A scrubbing brush under a pool robot needs a stiff core between its steel shaft and its soft finned sleeves. The shaft is a hexagon, 8 mm across flats, pushed through from one end. Two rubbery sleeves, each 131 mm long, are stretched on end to end; they are 42.2 mm in bore when free, with four inward keys 3.6 mm wide that reach in to a radius of 20.4 mm. Fixed discs stand 264 mm apart at the brush's ends. It turns at about 82 rpm in pool water, and if it jams the drive can put 4.7 N m through it. Yearly need: 30,000.

The section is the same from end to end, so the core is extruded in PVC and sawn to length. That needs one die and no long mould core. PVC is stiff enough and does not mind pool water.

The outside is 43 mm, so the sleeves stretch by 0.8 mm and grip. Four keyways, 4 mm wide and 1.2 mm deep, carry the torque, so it doesn't rest on friction. The hexagon bore is 8.2 mm across flats for an easy push fit; 4.7 N m spread along the whole length presses its flanks with only a few MPa.

Between bore and rim there are four voids, which leave a 2.2 mm rim and four 2 mm webs. That takes roughly a third of the plastic of a solid bar, and even walls cool straight. The webs stand under the keyways, where the load enters. At 262 mm long, the core has 1 mm free at each disc.

CAD program (CadQuery, mm):

```python
"""Front brush core."""

from math import atan2, cos, degrees, hypot, radians, sin, sqrt
import cadquery as cq

FRONT_BRUSH_HALF = 131
CORE_R = 21.5
SHAFT_AF = 8


def polar(r, angle, centre=(0, 0)):
    return (centre[0] + r * cos(radians(angle)), centre[1] + r * sin(radians(angle)))


def hexagon(across_flats):
    return [polar(across_flats / sqrt(3), 60 * k) for k in range(6)]


def steps(first, last, count):
    return [first + (last - first) * k / count for k in range(count + 1)]


CORE_KEY_W, CORE_KEY_H = 4, 1.2


def core_section():
    """The outline of the brush core, with four keyways, and its voids."""
    lip = degrees(CORE_KEY_W / 2 / CORE_R)
    rim = [p for k in range(4) for p in (polar(CORE_R - CORE_KEY_H, 90 * k - lip), polar(CORE_R - CORE_KEY_H, 90 * k + lip),
        *(polar(CORE_R, 90 * k + a) for a in steps(lip, 90 - lip, 10)))]
    quarter = [polar(CORE_R - 2.2, a) for a in steps(10, 80, 8)] + [(1, 17.6), (1, 6.6), polar(6.7, 45), (6.6, 1), (17.6, 1)]
    voids = [[polar(hypot(x, y), degrees(atan2(y, x)) + 90 * k) for x, y in quarter] for k in range(4)]
    return rim, voids + [hexagon(SHAFT_AF + 0.2)]


half = FRONT_BRUSH_HALF

rim, voids = core_section()
section = cq.Workplane("XY").polyline(rim).close()
for void in voids:
    section = section.polyline(void).close()

result = section.extrude(half, both=True)
```
